- Holds a small lens over an image sensor and keeps stray light out. Datum: the circuit board's front face, on the lens axis.
- Board: 22.8 across, 1 thick, with two 1.2 locating holes at x = ±6.7. The holder must stay put on it while focus is set, before the housing's screws are in.
- Lens: M12 x 0.5 thread, its rear end 5.6 above the board in focus. A 14.4 flange starts at 17.3. Focus is set by turning, then glued.
- Housing: a flat shoulder 2.0 above the board, with a 15.4 bore ahead of it. Two M1.6 screws at x = ±9.4 come through the board into the shoulder and clamp everything there.
- A seal at the lens head centres the lens, so the assembly must be able to shift 0.2 sideways before the screws are tight.
- Heat: up to about 90 C near the sensor.
- Quantity: 50,000 a year.

The lens must stay in focus when warm, so the holder is PBT-GF30, which is stiff and hardly takes up water. It is moulded in black, with the bore drilled and tapped M12 x 0.5 afterwards.

The barrel is 15 mm across, which leaves 1.5 mm of wall round the thread and 0.2 mm to the housing's bore. At 11 mm high it overlaps the lens by 5.4 mm, about ten turns of thread, and ends 6.3 mm below the flange, so there is room to focus.

Two ears, 2 mm thick and 4 mm wide, fill the space between board and shoulder and carry the clamping. Their 2.0 mm holes give the M1.6 screws 0.2 mm of play all round, so the seal can centre the lens first.

Two 1 mm pegs under the barrel wall find the board's holes, and glue holds the holder there. They are 0.9 mm long, so they don't stand out behind. The closed ring of the barrel's foot sits flat on the board and shuts out light.

The model, in OpenSCAD:

```openscad
// Lens holder. Pegged and glued over the sensor; the board screws clamp its ears to the shell's shoulder.

$fn = 96;

// degrees: ears (three times as much on the pegs), barrel
DRAFT = 1;
FACE_DRAFT = 0.5;
SCREW_X = 9.4;
SCREW_HOLE = 2;
LENS_THREAD = 12;
HOLDER_D = 15;
HOLDER_H = 11;
EAR_W = 4;
EAR_T = 2;
PEG_D = 1;
PEG_L = 0.9;
PEG_X = 6.7;
SCREWS = [[SCREW_X, 0], [-SCREW_X, 0]];
PEGS = [[PEG_X, 0], [-PEG_X, 0]];
bore = LENS_THREAD;
eps = 0.01;

module ears() {
    hull()
        for (p = SCREWS)
            translate(p)
                cylinder(h = EAR_T, r1 = EAR_W / 2, r2 = EAR_W / 2 - EAR_T * tan(DRAFT));
}

// rooted eps deep in the holder
module pegs() {
    slope = tan(3 * DRAFT);
    for (p = PEGS)
        translate([p[0], p[1], -PEG_L])
            cylinder(h = PEG_L + eps, r1 = PEG_D / 2 - PEG_L * slope, r2 = PEG_D / 2 + eps * slope);
}

module holder() {
    difference() {
        union() {
            cylinder(h = HOLDER_H, r1 = HOLDER_D / 2, r2 = HOLDER_D / 2 - HOLDER_H * tan(FACE_DRAFT));
            ears();
        }
        translate([0, 0, -eps])
            cylinder(h = HOLDER_H + 2 * eps, d = bore); // M12 x 0.5, tapped after moulding
        for (p = SCREWS)
            translate([p[0], p[1], -eps])
                cylinder(h = EAR_T + 2 * eps, d = SCREW_HOLE);
    }
    pegs();
}

holder();
```
